Inside a robot arm's turret, an upright piece carries the free-running side of the shoulder. Take x to the rear from the turning axis and z up from the turret floor's top face, in mm.

- The left arm bar swings on an M3 screw fixed at (-20.6, 18). Load under 30 N with a servo stalled.
- The floor is 3 thick and runs from x = -23.5 to 25.5. Its two slots for this piece start at x = ±17 and are open at the floor's edges.
- Cross members, each 3 thick, have their inner faces at x = ±25.5. The front one is slotted from z 1 to 5.5, the rear one from z 2 to 13.5, open at the top and, above z 5.5, to the left.
- A servo horn 1.5 thick lies on the floor and passes under this piece between x = -12 and 12.
- The servo leads must be tied down behind the rear cross member, with a tie 3.6 wide and 1 thick.
- The arm's web comes within 12 of the shoulder axis. The arm swings from 40° above level at the rear, over the top, to 20° above level at the front.
- 3,000 a year.

An upright plate standing in slots on three sides can't tip, and it needs no screws of its own. I cut it by laser from 3 mm acrylic. Two feet enter the floor, and one tab enters each cross member.

The pivot screw cuts its thread in a 2.6 mm hole. At 30 N it bears on 3 x 3 mm, about 3.3 MPa. The bar pulls 3 mm to the side of the plate's middle, and this tilting load adds 6 x 30 x 3 / (3 x 3²) = 20 MPa at the plate's faces. Together that is about 23 MPa, a third of the 70 MPa that acrylic stands. The eye round it has a 5.5 mm radius, well inside the 12 mm where the arm's web begins. From the eye the plate slopes down to a back 13.5 mm above the floor, level with the top of the rear slot.

An arch 29 mm long and 2.5 mm high bridges the servo horn with 1 mm to spare above it.

Behind the rear cross member the plate runs on as a lug to x = 38. A 4.2 x 2.3 mm slot there takes the cable tie, and the 3 mm of plate above the slot is the rail that the leads are drawn down on.

CAD program (FreeCAD, mm):

```python
"""Shoulder support, drawn flat: x is to the rear from the turning axis, y is up, and the floor's top face is at y = 6."""

import math
import FreeCAD as App
import Part
from FreeCAD import Vector

T = 3
PILOT = 2.6  # an M3 machine screw cuts its own thread in this hole, and the tight thread locks it
CORNER = 3
SERVO_SHAFT = 5.3  # from the middle of the case
FLOOR_Z = 3
CROSS_X = 27
REAR_H = 19.5
SUPPORT_TABS = {-1: (7, 11.5), 1: (8, REAR_H)}  # in the front and the rear cross member
SUPPORT_FEET, SUPPORT_ARCH, SUPPORT_R = 17, (29, 2.5), 5.5
SUPPORT_BACK = [(CROSS_X - T / 2, REAR_H), (-10, REAR_H)]
SUPPORT_LUG = (38, 11)  # end and underside of the lug that the leads are tied to
SIDE_SERVO = Vector(-15.3, 24, 0)  # middle of the servo that drives the shoulder's other side
SHOULDER = SIDE_SERVO - Vector(SERVO_SHAFT, 0, 0)  # that servo's shaft lies forward of its middle
TIE_SLOT = (4.2, 2.3)
TIE_X = 33.5
TIE_RAIL = 3


def polar(r, angle):
    return Vector(r * math.cos(math.radians(angle)), r * math.sin(math.radians(angle)), 0)


def patch(x0, x1, y0, y1):
    return Part.makeBox(abs(x1 - x0), abs(y1 - y0), T, Vector(min(x0, x1), min(y0, y1), 0))


def corners(shape, *points):
    """The upright edges at these points."""
    return [e for e in shape.Edges if any((e.CenterOfMass - Vector(x, y, T / 2)).Length < 0.01 for x, y in points)]


FLOOR_END = CROSS_X - T / 2

floor = FLOOR_Z + T
outline = [Vector(-FLOOR_END, floor, 0), Vector(FLOOR_END, floor, 0)]
outline += [Vector(x, y, 0) for x, y in SUPPORT_BACK]
outline += [SHOULDER + polar(SUPPORT_R, 45), Vector(-FLOOR_END, SHOULDER.y, 0)]
plate = Part.Face(Part.makePolygon(outline + outline[:1])).extrude(Vector(0, 0, T))
plate = plate.makeFillet(6, corners(plate, SUPPORT_BACK[1]))

added = [Part.makeCylinder(SUPPORT_R, T, SHOULDER)]
for way, tab in SUPPORT_TABS.items():
    added.append(patch(way * FLOOR_END, way * (FLOOR_END + T), *tab))
    added.append(patch(way * SUPPORT_FEET, way * FLOOR_END, FLOOR_Z, floor))
lug = patch(FLOOR_END, *SUPPORT_LUG, REAR_H)
added.append(lug.makeFillet(CORNER / 2, corners(lug, SUPPORT_LUG, (SUPPORT_LUG[0], REAR_H))))
part = plate.multiFuse(added).removeSplitter()

tie_top = REAR_H - TIE_RAIL
part = part.cut(patch(TIE_X - TIE_SLOT[0] / 2, TIE_X + TIE_SLOT[0] / 2, tie_top - TIE_SLOT[1], tie_top))

half, rise = SUPPORT_ARCH[0] / 2, SUPPORT_ARCH[1]
arch = patch(-half, half, floor - rise, floor + rise)
arch = arch.makeFillet(1.5, corners(arch, (-half, floor + rise), (half, floor + rise)))
part = part.cut(arch)  # bridges the base horn
part = part.cut(Part.makeCylinder(PILOT / 2, T, SHOULDER))

result = part.removeSplitter()
Part.show(result)
```
